A 380-size motor drives each gearbox of a model tank. Its fixing holes face the gears, where no screwdriver reaches once the box is closed. This part joins motor and gearbox so that the motor can still be changed. The datum is the motor's axis.

- Motor: 27.7 mm across, 70 g, with a pilot 10 mm across and 2 mm high and two M2.5 holes 8 mm either side, 4 mm deep.
- Gearbox plate: a slot 22.2 by 10.2 mm along the line of those holes, for the pinion and any screw heads, and M2.5 threads 17 mm either side on the same line. On its motor side the gears' bushes, 5.04 mm across, stand out 1 mm. The nearest, on the left gearbox, has its centre 20.82 mm along that line from the datum and 5.15 mm beside it.
- The motor's face may stand at most 2 mm from the gearbox plate, or its pinion loses too much of its gear.
- The axis must hold its place, as it sets a gear mesh of module 0.6 with 0.12 mm backlash.
- Motor torque up to 20 mN m, both ways.
- 40,000 a year; dry.

A flat plate between motor and gearbox solves the access: the motor is screwed to it on the bench, and the pair is then held from the motor's side.

I stamp it from 1.5 mm steel, within the 2 mm allowed, and zinc-plate it. The pilot hole is 10.1 mm and centres the motor. It is punched in one stroke with the two outer holes, which place the plate on the gearbox. The play in pilot and outer holes lets the axis shift 0.05 + 0.1 = 0.15 mm. Toward the gear, that would take 2 × 0.15 × tan 20° = 0.11 mm of the 0.12 mm backlash, so the motor is held away from its gear while the outer screws are tightened. Four 2.7 mm holes lie in one line, at 8 and 17 mm either side. The heads at 8 mm sink into the gearbox's slot. Those at 17 mm stand 0.6 mm clear of the can, so a screwdriver passes along it.

The outline is a long lozenge, 41.2 mm by about 16.3 mm. That leaves some 3 mm beside the pilot, enough to bear on the gearbox along the slot's edges, and 2.2 mm beyond the outer holes and 2.1 mm beside them. The four end corners lie 2.5 mm off the centre line and have a 3 mm radius, which clears the nearest bush of the left gearbox by 0.35 mm. At 3 mm off the line, one end would overlap that bush by 0.02 mm, and the plate might not lie flat. The narrowest web, 1.6 mm between pilot and screw hole, is still wider than the sheet is thick, so it punches cleanly. The motor's torque puts only 0.6 N on each outer screw.

CAD program (FreeCAD, mm):

```python
"""Motor plate."""

import math

import FreeCAD as App
import Part
from FreeCAD import Vector

PLATE_T = 1.5
EAR_SPAN = 17
EAR_R = 3.6
MOTOR_PLATE_R = 8.5
MOTOR_BOSS = 10
MOTOR_SCREWS = 8


def shape(corners):
    """A face from corners (u, v, radius)."""
    points = [Vector(u, v, 0) for u, v, radius in corners]
    arcs = []
    for i, (u, v, radius) in enumerate(corners):
        corner = points[i]
        back = (points[i - 1] - corner).normalize()
        ahead = (points[(i + 1) % len(points)] - corner).normalize()
        half = back.getAngle(ahead) / 2
        reach = radius / math.tan(half)
        middle = corner + (back + ahead).normalize() * (radius / math.sin(half) - radius)
        arcs.append((corner + back * reach, middle, corner + ahead * reach))
    edges = []
    for i, (start, middle, end) in enumerate(arcs):
        edges.append(Part.LineSegment(arcs[i - 1][2], start).toShape())
        edges.append(Part.Arc(start, middle, end).toShape())
    return Part.Face(Part.Wire(edges))


# The ends are narrow enough to clear the gears' bushes
MOTOR_PLATE = [(way * x, way * y, r) for way in (1, -1) for x, y, r in ((EAR_SPAN + EAR_R, -2.5, 3), (EAR_SPAN + EAR_R, 2.5, 3), (0, MOTOR_PLATE_R, 8))]
MOTOR_PLATE_HOLES = [(0, MOTOR_BOSS + 0.1), *[(way * x, 2.7) for x in (MOTOR_SCREWS, EAR_SPAN) for way in (1, -1)]]

plate = shape(MOTOR_PLATE).extrude(Vector(0, 0, PLATE_T))
for x, d in MOTOR_PLATE_HOLES:
    plate = plate.cut(Part.makeCylinder(d / 2, PLATE_T + 2, Vector(x, 0, -1)))

result = plate
Part.show(result)
```
